- Pushes three vacuum interrupters shut together and pulls them open.
- Datum: the panel's left side; the bar lies across the panel.
- Two drive forks, 12 thick with slots 30.1 wide, at 120 and 300.
- Frame plates at 18–22 and 398–402 guide both ends in slots 30.2 high. Travel is 13.2 to the rear, 14.2 at most.
- At 78, 210 and 342 a 10 mm stem passes through from front to rear. Its nut bears in front and its spring, 34 outside, behind, on seats 22 apart. Each spring presses 1620 N when closed.
- At 144 the opening spring, 35 outside and 25 inside, presses on the rear with 955 N.
- In front, a buffer's pin meets the bar at 165 and a switch plunger at 255.
- Greased, indoors; 1200 a year.

Forks and frame slots both want a smooth 30 mm round, so I start from bright C45 bar and leave its surface as it comes. Only the seats are milled, then the holes drilled and the bar zinc plated.

With the breaker closed the springs add up to 3 × 1620 + 955 = 5.8 kN. The outer springs press 42 outside the forks, which bends the bar there with 1620 × 42 = 68 Nm. On the full round that is only 26 MPa, so the bar stays straight and the three contacts meet together.

Flats at each stem are 22 apart and 38 wide. They give nut and spring a square seat and end before the forks. The 12 mm holes leave 1 mm round each stem; the stems also keep the bar from turning or wandering sideways. Its ends reach 3 past the frame plates, so it can't leave its slots. For the opening spring a ring is milled out round a 24 mm boss, which centres it.

The part in FreeCAD (millimetres):

```python
"""Push bar."""

import FreeCAD as App
import Part
from FreeCAD import Vector

WIDTH = 420
MID = WIDTH / 2
LEAD_IN = 1
POLES_X = (MID - 132, MID, MID + 132)
BETWEEN_X = (MID - 66, MID + 66)  # half way from pole to pole
SPRING_BOSS, SPRING_BOSS_HIGH = 18, 3
CHEEK_X = 18
PUSH_BAR, PUSH_FLATS, PUSH_SEAT, PUSH_HOLE = 30, 22, 38, 12


def both(x, width=WIDTH):
    return x, width - x


def bar_features(d, flats, seat, hole):
    """A round bar along x with two flats and a hole for each pole."""
    start, end = both(CHEEK_X - 3)
    bar = Part.makeCylinder(d / 2, end - start, Vector(start, 0, 0), Vector(1, 0, 0))
    bar = bar.makeChamfer(LEAD_IN, [e for e in bar.Edges if isinstance(e.Curve, Part.Circle)])
    cuts = []
    for x in POLES_X:
        for side in (-1, 1):
            y = side * (flats / 2 + 5)
            cuts.append(Part.makeBox(seat, 10, 2 * d, Vector(x - seat / 2, y - 5, -d)))
        cuts.append(Part.makeCylinder(hole / 2, 2 * d, Vector(x, -d, 0), Vector(0, 1, 0)))
    return bar.cut(cuts)


bar = bar_features(PUSH_BAR, PUSH_FLATS, PUSH_SEAT, PUSH_HOLE)

# seat of the opening spring
base, along = Vector(BETWEEN_X[0], PUSH_FLATS / 2, 0), Vector(0, 1, 0)
high = PUSH_BAR - PUSH_FLATS / 2
spring_seat = Part.makeCylinder(PUSH_SEAT / 2, high, base, along)
spring_seat = spring_seat.cut(Part.makeCylinder(SPRING_BOSS / 2 + SPRING_BOSS_HIGH, high, base, along))
bar = bar.cut(spring_seat)

result = bar
Part.show(result)
```
